A belt across the belly keeps the user's trunk upright in a walking exoskeleton. Design the cushion behind it.

- The belt is 50 mm wide. Seen from above, its inner side is straight for 140 mm in front, then bends back on each side with a radius of 118 mm.
- A 2 mm leather facing lies between belt and cushion and is bonded to the cushion. In the middle of the front, the belt's hard plastic buckle, 64 mm wide and 58 mm tall, sinks through a window in the facing and rests on the cushion itself.
- When the user rises, the trunk leans forward by 25°. Its 68 kg, centred 325 mm above the hips, then press on the cushion with about 490 N at the belt's height of 186 mm, for several seconds.
- Users have little or no feeling in the skin there, so pressure must be low and no edge may dig in.
- It is worn over clothes for up to two hours, and must follow the belly without being pulled into shape.
- One on each machine, 20 a year.

Skin without feeling needs a wide, soft surface, so the pad is far taller than the belt: 144 mm against 50. Height alone isn't enough, though. Soft foam and leather by themselves spread the belt's load by only about their own 12 mm above and below, to 74 mm. If only the straight front carried the load, 490 N over 140 × 74 mm would be 47 kPa. The curved sides would bring that down, but it would not be low, and the buckle's edges would have only 10 mm of foam under them.

So a 3 mm polypropylene sheet lies between leather and foam, and under the buckle. It is formed to the same curve, and ends 10 mm inside the band's edges, so that they stay soft. Its own corners are cut to a 20 mm radius and its edges are rounded off, because they too have only 10 mm of foam under them. The middle of the band is level with the belt, 186 mm above the hips; set 36 mm lower, the band would end only 11 mm above the belt. Together they spread the load over nearly the whole band, and 490 N over 140 × 144 mm is about 24 kPa on average. The curved sides bring that down further, and it lasts only for the seconds of rising.

The facing's designer is asked for the sheet, and to set the leather 36 mm higher too, with its window in the middle of the band, behind the buckle. Glue hardly holds on bare polypropylene, so both faces of the sheet are primed before bonding, and the leather is drawn down round it onto the foam. The belt's keeper is sewn to the leather before the sheet goes behind it.

It is 10 mm foam, cut flat and then shaped warm over a form. A pad left flat would wrinkle on its inner side when the belt closed. The outer radius is 113 mm, which is the belt's 118 less the leather and the sheet, so the layers lie together without strain. Each side wraps 72° and ends in 8 mm of straight foam, which carries the edge round to the user's sides.

Below the front a tongue runs down a further 126 mm, narrowing to 48 mm with a rounded end. No tooling beyond a simple form is needed for 20 a year.

CAD program (CadQuery, mm):

```python
"""Belly pad, with x forward and y to the user's left. The origin is at mid-height of the band without its tongue,
level with the belt at 186 mm above the hips, and in line with the centres of the two bends."""

import math
import cadquery as cq

BACKREST_T = 3
WING_Y = 193
WEBBING_T = 2
BELLY_H = 144
BELLY_FLAT = 140
BELLY_WRAP = 72
BELLY_FOAM = 10
BELLY_SHEET_T = 3  # the stiff sheet between leather and foam, a piece of its own
BELLY_TONGUE = [(62, -72, 6), (34, -110, 20), (24, -198, 14)]  # y, z, radius; the first corner's radius isn't used, and it stays sharp

INSIDE_Y = WING_Y - BACKREST_T  # half of the 380 mm between the side wings of the machine's backrest
LOOP_R = INSIDE_Y - WEBBING_T
BELLY_R = LOOP_R - BELLY_FLAT / 2

TONGUE = [(y, z) for y, z, r in BELLY_TONGUE] + [(-y, z) for y, z, r in reversed(BELLY_TONGUE)]
outside = BELLY_R - WEBBING_T - BELLY_SHEET_T  # the leather is as thick as the webbing
thickness = BELLY_FOAM
inside = outside - thickness

wrap = math.radians(BELLY_WRAP)
bend_end = (outside * math.cos(wrap), BELLY_FLAT / 2 + outside * math.sin(wrap))

# the left half of the band, mirrored to the right
band = (
    cq.Workplane("XY")
    .moveTo(inside, 0)
    .lineTo(outside, 0)
    .lineTo(outside, BELLY_FLAT / 2)
    .tangentArcPoint(bend_end, relative=False)
    .polarLine(8, BELLY_WRAP + 90)
    .polarLine(thickness, BELLY_WRAP + 180)
    .polarLine(8, BELLY_WRAP - 90)
    .tangentArcPoint((inside, BELLY_FLAT / 2), relative=False)
    .close()
    .extrude(BELLY_H / 2, both=True)
    .mirror("XZ", union=True)
)

tongue = (
    cq.Workplane("YZ")
    .workplane(offset=inside)
    .polyline(TONGUE)
    .close()
    .extrude(thickness)
)
for y, z, radius in BELLY_TONGUE[1:]:
    corners = cq.selectors.BoxSelector((inside + 1, -y - 1, z - 1), (outside - 1, y + 1, z + 1))
    tongue = tongue.edges(corners).fillet(radius)

result = band.union(tongue)
```
